Rubber wiping strips on a manure rotor are held by a bar behind each one. Design that bar. The same bar also holds two fixed strips in the machine, so we need seven per robot, 2,100 a year.

The rubber lies between a 4.76 mm steel paddle, 723 mm long, and your bar. Seven countersunk M6 x 20 screws come through the paddle from the front, in one row at 110 mm pitch, centred on its length. Each passes a spacer 10 mm in diameter and 8 mm long, which sets the rubber's thickness under pressure. The rubber's inner edge is 21 mm from the screw line.

Behind the rubber there are 11.2 mm before the next sheet, so no nut or screw end may stand out there. Reckon with 1 MPa from the squeezed rubber. Strips are changed in the field, among manure and straw.

There is no room for nuts in 11.2 mm, so the bar itself carries the threads. It is laser-cut from 7.94 mm stainless steel 304, with seven holes tapped M6.

A 20 mm screw spends 12.8 mm in paddle and spacer. The remaining 7.2 mm engages the bar and stops just short of its back.

The bar is 32 mm wide, enough to cover most of the rubber's root. At 1 MPa it carries 32 N/mm between screws 110 mm apart, a bending moment of about 32 x 110² / 10 = 39 N m. At a screw hole 26 mm of width is left, which gives 142 MPa, below the steel's yield of about 205 MPa.

It is 703 mm long, 10 mm short of the paddle at each end, and its corners are rounded to 3 mm.

CAD program (CadQuery, mm):

```python
"""Tip clamp."""

import cadquery as cq


def row(count, pitch):
    return [(k - (count - 1) / 2) * pitch for k in range(count)]


T_PLATE = 6.35
T_HEAVY = 7.94
DISC_X = 368
PADDLE_L = 2 * (DISC_X - T_PLATE)
TIP_SCREW_XS = row(7, 110)
BAR_W = 32


def drilled_strip(length, width, thickness, screw_xs, hole):
    return (
        cq.Workplane("XY")
        .box(length, width, thickness, centered=(True, True, False))
        .edges("|Z")
        .fillet(3)
        .faces(">Z")
        .workplane(origin=(0, 0, thickness))
        .pushPoints([(x, 0) for x in screw_xs])
        .hole(hole)
    )


def make_tip_clamp():  # also on the floor blade and the check flap
    return drilled_strip(PADDLE_L - 20, BAR_W, T_HEAVY, TIP_SCREW_XS, 6)


result = make_tip_clamp()
```
